The case is the ring-shaped body of a 100 mm dial gauge. Positions are from the crossing of the spindle's and hands' axes.
- Holds a movement 63.6 mm across. It reaches 8.6 mm behind; its plate seats 10.5 mm in front, on three M2 screws at radius 34.3.
- Holds, on the spindle's axis, a 12 mm guide (12.8 flange) above and an 8 mm stem (11 collar) below. Both shoulders sit 38 mm out.
- A bezel turns on it: bore 74.5, from 7.0 to 10.4 in front, with a 1 mm cord ring for light drag.
- A clamp shoe bridges case and 78 mm bezel skirt, so they are flush. M3 screw at 45°, 3 mm in front; 1.5 mm pin 3.2 mm beside it.
- Back plate: registers in the bore, four M2.5 screws at radius 35.3.
- 100 N along the spindle.
- 80 g at most; oil mist; 3,000 a year.

The mass limit points to aluminium: the ring has about 26 cm³, so 71 g, where brass would weigh 220 g. It is turned from 6061 tube, then drilled, reamed and tapped, and hard anodised because the bezel turns on it. The press seats and tapped holes are plugged for this: a 0.03 mm coat narrows a bore by about 0.03 mm, enough to spoil a press fit, and a thread by twice that.

The bore is 64.5 mm, just over 0.4 mm clear all round the movement. That leaves a 6.75 mm wall for the screws and press seats. Spot faces 13 mm wide give guide and stem flat shoulders at 38 mm, and 5.75 mm of seat remains below them. This is short for the stem, so its collar has to take the bending.

In front, the outside steps from 78 to 74.38 mm, giving the bezel 0.12 mm of play. The groove's floor is 72.6 mm across, so the 1 mm cord has 0.95 mm of room: a 5 % squeeze, enough to drag and wipe. The M2 and M2.5 holes are 7 mm deep with 5.5 mm of thread, so the tap has room to run out.

CAD program (OpenSCAD, mm):

```openscad
// Case.

$fn = 96;

eps = 0.01;

PLAY = 0.04;
SHAKE = 0.1;
TIGHT = 0.02;
EDGE = 0.3;
M2 = 2;
M2_5 = 2.5;
M3 = 3;
PITCH = [[M2, 0.4], [M2_5, 0.45]];
STEM_D = 8;
SEAT = 38;  // height and size of the case's two spot faces
SEAT_D = 13;
GUIDE_D = 12;
BRIDGE_T = 1.5;
PILLAR_L = 5;
BRIDGE_LEVEL = 4;
TRAIN_LEVEL = BRIDGE_LEVEL + BRIDGE_T;
PLATE_LEVEL = TRAIN_LEVEL + PILLAR_L;
CASE_D = 78;
CASE_BORE = 64.5;
CASE_BACK = -9;
REGISTER = 74.5;
REGISTER_D = REGISTER - 3 * PLAY;
SEAL_CORD = 1;
SEAL_SQUEEZE = 0.05;
SEAL_GROOVE = 1.4;
SEAL_LEVEL = 8.7;
SEAL_D = REGISTER - 2 * (SEAL_CORD - SEAL_SQUEEZE);
PLATE_SCREWS = bolt_circle(34.3, 3, 0);
BACK_SCREWS = bolt_circle(35.3, 4, 45);
CASE_THREAD_L = 5.5;
CASE_HOLE_L = 7;
BEZEL_BACK = 7;
CLAMP_ANGLE = 45;
CLAMP_LEVEL = 3;
CLAMP_SHANK = 8;
SHOE_PIN_D = 1.5;
SHOE_PIN_AT = 3.2;
SHOE_PIN_DEPTH = 3;
SHOE_PIN_SEAT = SHOE_PIN_D - TIGHT;

function polar(r, angle) = [r * cos(angle), r * sin(angle)];

function bolt_circle(r, count, start) =
    [for (i = [0 : count - 1]) polar(r, start + 360 * i / count)];

// Cylinders parallel to the z axis.
module rod(d, z0, z1, places) {
    for (p = places)
        translate([p[0], p[1], min(z0, z1)])
            cylinder(d = d, h = abs(z1 - z0));
}

// Blind tapped holes; negative lengths go down from the mouth.
module tapped(d, mouth, thread, depth, places) {
    start = mouth - sign(depth) * eps;
    rod(d, start, mouth + thread, places);
    rod(d - lookup(d, PITCH), start, mouth + depth, places);
}

module body() {
    rotate_extrude($fn = 360)
        polygon([
            [CASE_BORE / 2, CASE_BACK],
            [CASE_D / 2 - EDGE, CASE_BACK],
            [CASE_D / 2, CASE_BACK + EDGE],
            [CASE_D / 2, BEZEL_BACK - SHAKE],
            // hard anodised and greased: the bezel turns on it
            [REGISTER_D / 2, BEZEL_BACK - SHAKE],
            // O-ring groove
            [REGISTER_D / 2, SEAL_LEVEL - SEAL_GROOVE / 2],
            [SEAL_D / 2, SEAL_LEVEL - SEAL_GROOVE / 2],
            [SEAL_D / 2, SEAL_LEVEL + SEAL_GROOVE / 2],
            [REGISTER_D / 2, SEAL_LEVEL + SEAL_GROOVE / 2],
            [REGISTER_D / 2, PLATE_LEVEL - EDGE],
            [REGISTER_D / 2 - EDGE, PLATE_LEVEL],
            [CASE_BORE / 2, PLATE_LEVEL]
        ]);
}

module seat(side, through) {
    rotate([-90 * side, 0, 0]) {
        translate([0, 0, SEAT])
            cylinder(d = SEAT_D, h = 10);
        translate([0, 0, SEAT - 10])
            cylinder(d = through, h = 10 + eps);
    }
}

module clamp() {
    rotate([0, 0, CLAMP_ANGLE])
        translate([CASE_D / 2, 0, CLAMP_LEVEL])
            rotate([0, 90, 0]) {
                cylinder(d = M3, h = 2 * CLAMP_SHANK, center = true);
                translate([0, SHOE_PIN_AT, 0])
                    cylinder(d = SHOE_PIN_SEAT, h = 2 * (SHOE_PIN_DEPTH + 1), center = true);
            }
}

// origin on the spindle's axis, z toward the viewer
difference() {
    body();

    seat(1, GUIDE_D);
    seat(-1, STEM_D);

    clamp();

    tapped(M2, PLATE_LEVEL, -CASE_THREAD_L, -CASE_HOLE_L, PLATE_SCREWS);
    tapped(M2_5, CASE_BACK, CASE_THREAD_L, CASE_HOLE_L, BACK_SCREWS);
}
```
